- Leads air smoothly into the eye of a 250 mm radial fan, 300 m³/h or more, from below.
- Datum: fan axis, and the top of the flat guard that the ring stands on.
- Fixing: four M4 screws on radius 114, at 45°, 135°, 225° and 315°, go down through ring and guard.
- The guard's open slots end at radius 101.4.
- The fan's turning collar has an inner radius of 84.5 and its foot at height 18. Blades start at height 30. Ring and collar must never touch, yet little air may leak back between them.
- The fan turns at up to 1,800 rpm.
- Room: radius 150 at the foot.
- Flame-retardant; 1,000 a year.

Air that turns a sharp corner breaks away from the wall and starves the blades, so the mouth is rounded with a 20 mm radius. Above it the throat narrows slightly, to 79 mm radius, which also lets the moulding leave its core.

The ring rises to height 23, so it reaches 5 mm into the turning collar. Air leaking back must pass that overlap. The gap is 2.2 mm at its narrowest, which leaves room for moulding error and a slightly untrue fan. The top ends 7 mm under the blades.

ABS V0 with an even 3 mm wall suits a round piece that carries only its own weight. The core forms the bell mouth, and no slides are needed. The flange runs out to radius 122, giving the 4.5 mm screw holes at radius 114 a rim of almost 6 mm.

The model, in CadQuery:

```python
"""Inlet ring. The fan's axis is z, the guard's top (the brief's datum) lies at z = 722, and the front is -y."""

import math
import cadquery as cq


def polar(r, angle):
    """A place in plan; the angle runs from the front toward +x."""
    return r * math.sin(math.radians(angle)), -r * math.cos(math.radians(angle))


WALL = 3
M4 = 4.5
DECK_T = 4
TOWER_T = DECK_T
BULKHEAD_Z = 715
BULKHEAD_TOP = BULKHEAD_Z + TOWER_T
INLET_R, INLET_FLANGE_R, INLET_TOP, INLET_SCREWS = 80, 122, 745, [polar(114, 45 + 90 * k) for k in range(4)]

INLET_Z = BULKHEAD_TOP + WALL
BEND_R = 20

# The throat leans in by 1 mm over its height; both faces of the bend share one centre.
lean = math.atan2(1, INLET_TOP - INLET_Z)
bend_z = INLET_Z + BEND_R
bend_x = INLET_R - BEND_R * math.tan(lean) + BEND_R / math.cos(lean)


def bend_start(r):
    """Where a bend of radius r meets the throat."""
    return bend_x - r * math.cos(lean), bend_z - r * math.sin(lean)


result = (
    cq.Workplane("XZ")
    .moveTo(INLET_R - 1, INLET_TOP)
    .lineTo(*bend_start(BEND_R))
    .tangentArcPoint((bend_x, INLET_Z), relative=False)
    .lineTo(INLET_FLANGE_R, INLET_Z)
    .lineTo(INLET_FLANGE_R, INLET_Z + WALL)
    .lineTo(bend_x, INLET_Z + WALL)
    .tangentArcPoint(bend_start(BEND_R - WALL), relative=False)
    .lineTo(INLET_R - 1 + WALL / math.cos(lean), INLET_TOP)
    .close()
    .revolve(360, (0, 0), (0, 1))
)

screws = (
    cq.Workplane("XY", origin=(0, 0, INLET_Z))
    .pushPoints(INLET_SCREWS)
    .circle(M4 / 2)
    .extrude(WALL)
)
result = result.cut(screws)
```
